This cover closes the rear of a standing air ring round a chuck, and carries the rear air seal. Heights count forward from the ring's rear face, angles from its air port, anticlockwise seen from the front.
- Ring: recess 166 mm across, 3 mm deep; bore 147 mm to height 16.9, then 146.02 mm; air port at height 12.
- Six M4 threads on a 155 mm circle, from 15°.
- A bearing begins at height 20; its inner part, inside 141 mm, turns.
- Chuck: 129.5 mm, spinning at 2,300 rpm.
- Air seal at height 12: groove 11 mm wide, floor 141.5 mm across, fed all round.
- O-rings of 1 mm cord, 144 and 145 mm bore, keep air in on both sides of the port.
- Coolant from the rear must drain at 180°. 0.9 MPa. 1,000 a year.

Coolant and low load suit 6061, turned from tube, drilled in a jig and anodised.

The cover is 19.9 mm long and stops 0.1 mm short of the bearing. Its 130.5 mm bore runs 0.5 mm clear of the chuck.

Air has one port but must reach the whole seal. The front part is 145.94 mm across inside the 147 mm bore, and that gap of 0.53 mm leads air round to six 4 mm holes into the seal groove. Behind it, a 146.94 mm spigot centres the cover. One O-ring sits on each diameter. The front one stands at about 146.5 mm, so it passes the port without touching and is squeezed only in the narrower bore.

A gutter 3 mm wide and 4 mm deep catches coolant near the rear mouth and empties through a 2.5 mm hole at 180°. Countersunk screws keep the 3 mm flange flush.

The part in build123d (millimetres):

```python
"""Ring cover.

The solid's heights count from its rear face, which lies flush with the ring's. RING_Z, PORT_Z, SPACER_Z and BEARING_Z
count from the chuck's mounting face, 7 mm further back. The cover's air port, here the release port, lies at PORT_ANGLE from x.
"""

from collections import namedtuple
from math import cos, radians, sin, tan
from build123d import *

BODY_D = 135
TRACK_D = (BODY_D, 129.5)  # seal tracks, clamp and release; the bearings pass over the rear one without touching
EDGE, EDGE_BREAK = 0.5, 0.3  # lead-ins on bores and spigots
SLIP = 0.06  # play of turned spigots
FREE = 0.2  # play of loose fits; the flange has twice as much
CLIP_PLAY = 0.1
RING_H = 66
RING_TOP = 73
RING_Z = RING_TOP - RING_H
RING_GAP = 0.5  # between the ring and all that turns in it
RING_ROW_Z, PORT_OFFSET, PORT_ANGLE = 39, 20, 234.5
PORT_Z = (RING_ROW_Z + PORT_OFFSET, RING_ROW_Z - PORT_OFFSET)  # clamp, release
BEARING_D = 146
BEARING_W = 8
BEARING_OUTER_BORE = 141
COVER_SEAT_D = 147
SPACER_W = 8
SPACER_Z = RING_ROW_Z - SPACER_W / 2
BEARING_Z = (SPACER_Z + SPACER_W, SPACER_Z - BEARING_W)
SEAL_W = 11
SEAL_H = 5.5
SEAL_GAP = 0.5
GUTTER_DEPTH = 4
COVER_GUTTER_Z = 3
COVER_GUTTER_W = 3
DRAIN_ANGLE = PORT_ANGLE - 180
COVER_D, COVER_T, COVER_SCREW_R, COVER_SCREW_ANGLE, COVER_AIR_D, COVER_DRAIN_D = 166, 3, 77.5, PORT_ANGLE + 15, 4, 2.5
COVER_SEALS = ((144, 1), (145, 1))  # before and behind the release port
GROOVES = {1: (0.75, 1.4), 1.5: (1.2, 2), 2: (1.6, 2.7), 3: (2.55, 3.5)}
CLEARANCE = {4: 4.5, 6: 6.6, 8: 9}
COUNTERSINK_D = 9
UP, DOWN = Vector(0, 0, 1), Vector(0, 0, -1)
ON_BASE = (Align.CENTER, Align.CENTER, Align.MIN)
Drilling = namedtuple("Drilling", "at along d depth tap tap_depth", defaults=(0, 0))


def polar(r, angle, z=0):
    return Vector(r * cos(radians(angle)), r * sin(radians(angle)), z)


def drill(holes, lead=0):
    """Cuts Drillings; lead starts them outside a face that they enter at a slant."""
    for hole in holes:
        with Locations(Plane(hole.at - hole.along * lead, z_dir=hole.along)):
            Cylinder(hole.d / 2, hole.depth + lead, align=ON_BASE, mode=Mode.SUBTRACT)
            if hole.tap:
                Cylinder(hole.tap / 2, hole.tap_depth + lead, align=ON_BASE, mode=Mode.SUBTRACT)


def outline(points, plane=Plane.XZ):
    with BuildSketch(plane) as sketch:
        with BuildLine():
            Polyline(*points, close=True)
        make_face()
    return sketch.sketch


def groove(r, floor, z0, z1):
    """Corners of a square groove in a turned face of radius r."""
    return [(r, z0), (floor, z0), (floor, z1), (r, z1)]


def shaft_groove(r, bore, seal, z):
    """O-ring groove in a shaft of radius r that seals against a bore."""
    depth, width = GROOVES[seal[1]]
    return groove(r, bore / 2 - depth, z - width / 2, z + width / 2)


def ramp(step):
    """Length of a 30 degree lead-in over a step in radius."""
    return step / tan(radians(30))


COVER_SCREWS = [polar(COVER_SCREW_R, COVER_SCREW_ANGLE + 60 * k) for k in range(6)]
LAND_R = [d / 2 + RING_GAP for d in TRACK_D]
SEAL_FLOOR_R = [d / 2 + SEAL_GAP + SEAL_H for d in TRACK_D]
INSERT_R = (BEARING_D - SLIP) / 2
COVER_H, COVER_R, COVER_PORT_Z = BEARING_Z[1] - CLIP_PLAY - RING_Z, (COVER_D - 2 * FREE) / 2, PORT_Z[1] - RING_Z
COVER_SPIGOT_R, COVER_STEP_Z = (COVER_SEAT_D - SLIP) / 2, COVER_PORT_Z - SEAL_W / 2 + 1
COVER_SEAL_Z = (COVER_H - 1.5, COVER_T + 1.8)
COVER_NOSE = [(INSERT_R - EDGE_BREAK, COVER_H), (INSERT_R, COVER_H - EDGE_BREAK)]
COVER_STEP = [(INSERT_R, COVER_STEP_Z), (COVER_SPIGOT_R, COVER_STEP_Z - ramp(EDGE))]
COVER_FLANGE = [(COVER_SPIGOT_R, COVER_T), (COVER_R - EDGE, COVER_T), (COVER_R, COVER_T - EDGE), (COVER_R, 0)]
COVER_GROOVES = [shaft_groove(*sizes) for sizes in zip((INSERT_R, COVER_SPIGOT_R), (BEARING_D, COVER_SEAT_D), COVER_SEALS, COVER_SEAL_Z)]
COVER_RELIEF = [(BEARING_OUTER_BORE / 2, COVER_H), (BEARING_OUTER_BORE / 2, COVER_H - EDGE), (LAND_R[1], COVER_H - EDGE)]
COVER_SEAL_GROOVE = groove(LAND_R[1], SEAL_FLOOR_R[1], COVER_PORT_Z - SEAL_W / 2, COVER_PORT_Z + SEAL_W / 2)
COVER_GUTTER = groove(LAND_R[1], LAND_R[1] + GUTTER_DEPTH, COVER_GUTTER_Z - COVER_GUTTER_W / 2, COVER_GUTTER_Z + COVER_GUTTER_W / 2)
COVER_AIRWAYS = [Drilling(polar(INSERT_R, a, COVER_PORT_Z), polar(-1, a), COVER_AIR_D, INSERT_R - SEAL_FLOOR_R[1] + 1) for a in [PORT_ANGLE + 60 * k for k in range(6)]]
COVER_DRAIN = Drilling(polar(LAND_R[1] + GUTTER_DEPTH - COVER_DRAIN_D / 2 - CLIP_PLAY, DRAIN_ANGLE), UP, COVER_DRAIN_D, COVER_GUTTER_Z)

with BuildPart() as cover:
    outside = [*COVER_NOSE, *COVER_GROOVES[0][::-1], *COVER_STEP, *COVER_GROOVES[1][::-1], *COVER_FLANGE]
    revolve(outline([*outside, (LAND_R[1] + EDGE, 0), (LAND_R[1], EDGE), *COVER_GUTTER, *COVER_SEAL_GROOVE, *COVER_RELIEF[::-1]]), Axis.Z)
    drill([*COVER_AIRWAYS, COVER_DRAIN])
    with Locations(*[Plane(p, z_dir=DOWN) for p in COVER_SCREWS]):
        CounterSinkHole(CLEARANCE[4] / 2, COUNTERSINK_D / 2, COVER_T, 90)

result = cover.part
```
